This is the upper member of a small indoor robot car's front axle. It carries the steering servo and the top ends of both kingpins. 3,000 a year, with no money for a mould. Positions are from the servo case's centre, x across the car.

- The servo case, up to 23.1 × 12.2 mm, passes down through the piece. Its ears rest on top.
- M2 screws at x = ±14 pass through ears and piece into 3.2 mm posts below.
- Kingpin journals, 4.2 mm across, turn ±45° at x = ±44. A shoulder about 8 mm across bears from below.
- Screw heads on the journals sit 2.4 mm above the piece's underside and must never clamp it.
- The tyres' inner faces stand 11 mm outboard of the kingpin axes and swing with them.
- Worst load: 3.5 N upward at one kingpin.

A flat piece does everything asked, so it is laser-cut from acrylic sheet without a tool. The sheet is 2 mm thick, which leaves 0.4 mm under the kingpin screws' heads. It must be extruded sheet, which is 2.2 mm thick at most and still leaves 0.2 mm. Cast sheet sold as 2 mm can reach 2.6 mm, and the heads would clamp it.

The window is 23.3 × 12.6 mm, a loose fit on the largest case. It would leave strips of only 4.7 mm in a plate 22 mm wide, so the edges swell in an arc to 28 mm. At the window's ends the strips are then 6.4 mm each. The load gives 3.5 × (44 − 14) = 105 N mm there, or about 12 MPa, well under acrylic's strength of roughly 70.

The kingpin holes are 4.4 mm, for 0.2 mm of play. From 33 mm out the plate tapers to ends 9 mm wide, at x = ±49.5. That leaves 3.3 mm of sheet beyond each hole and keeps the end corners about 4 mm from the swinging tyres. The screw holes are 2.2 mm. Only 1.25 mm separates them from the window, but ear and post clamp the sheet there.

CAD program (CadQuery, mm):

```python
"""Servo plate."""

import cadquery as cq

KINGPIN_X = 44
SHEET = 2
PLATE_END_X, PLATE_END_W = 49.5, 9
PLATE_KNEE_X, PLATE_W = 33, 22
PLATE_CORNER_R = 2
SWELL_X, SWELL_W = 17.5, 28
WINDOW_L, WINDOW_W = 23.3, 12.6  # bay of a 9 g (SG90 class) servo, up to 23.1 x 12.2
EAR_X = 14  # its two screws, 28 apart
M2_CLEAR = 2.2
PIVOT_PLAY = 0.2  # of the kingpin journals in their cut holes
SPIGOT_D = 4.2
CASE_R = 0.8
SIDES = (-1, 1)

quarter = [(PLATE_END_X, PLATE_END_W / 2), (PLATE_KNEE_X, PLATE_W / 2)]
upper = quarter + [(-x, y) for x, y in reversed(quarter)]

swell = (
    cq.Workplane("XY")
    .moveTo(-SWELL_X, -PLATE_W / 2)
    .threePointArc((0, -SWELL_W / 2), (SWELL_X, -PLATE_W / 2))
    .lineTo(SWELL_X, PLATE_W / 2)
    .threePointArc((0, SWELL_W / 2), (-SWELL_X, PLATE_W / 2))
    .close()
    .extrude(SHEET)
)

window = (
    cq.Workplane("XY")
    .box(WINDOW_L, WINDOW_W, SHEET, centered=(True, True, False))
    .edges("|Z")
    .fillet(CASE_R)
)

plate = (
    cq.Workplane("XY")
    .polyline(upper + [(-x, -y) for x, y in upper])
    .close()
    .extrude(SHEET)
    .edges("|Z")
    .fillet(PLATE_CORNER_R)
    .union(swell)
    .faces(">Z")
    .workplane(origin=(0, 0, SHEET))
    .pushPoints([(side * KINGPIN_X, 0) for side in SIDES])
    .hole(SPIGOT_D + PIVOT_PLAY)
    .faces(">Z")
    .workplane(origin=(0, 0, SHEET))
    .pushPoints([(side * EAR_X, 0) for side in SIDES])
    .hole(M2_CLEAR)
    .cut(window)
)

result = plate
```
